- Keeps a swinging arm on its pivot in an engine's belt tensioner.
- Datum: the shoulder of the pivot, where this piece seats. An 18 mm spigot runs on from there; its end will be spread to 21 mm over the piece.
- The flange of a polymer bush, 35 mm across, rubs on the seated side with 216 N while the arm swings 35°.
- Round it lies a well in the arm, 36.2 mm across at the datum and 36.6 mm at its mouth, which is 2.5 mm beyond the datum. Grit should not get through to the bush.
- Spray, dust, up to 100 °C, no greasing.
- Needed: 30,000 a year.

A flat disc does all of this, so it is stamped from DC01 sheet in one stroke, tumbled until no burr is left to cut the bush's flange, and zinc-plated against spray.

It is 35 mm across, the same as the bush's flange, so the whole flange bears on it. In the well that leaves a gap of 0.6 mm all round, 0.8 mm at the mouth, too narrow for coarse grit, and the arm still turns freely. The hole is 18.3 mm, a loose fit on the spigot, because the spread end locks the disc.

At 3 mm thick it stays flat under the staking and the spring's push. Hole and web, 8.4 mm wide, are both well over the thickness, so the punch is not overloaded. The disc stands 0.5 mm out of the well, where nothing passes.

The part in FreeCAD (millimetres):

```python
"""Retaining plate."""

import FreeCAD as App
import Part
from FreeCAD import Vector

FLANGE_D = 35
PLATE_D = FLANGE_D
PLATE = 3
PLATE_HOLE = 18.3

plate = Part.makeCylinder(PLATE_D / 2, PLATE)
hole = Part.makeCylinder(PLATE_HOLE / 2, PLATE + 2, Vector(0, 0, -1))

result = plate.cut(hole)
Part.show(result)
```
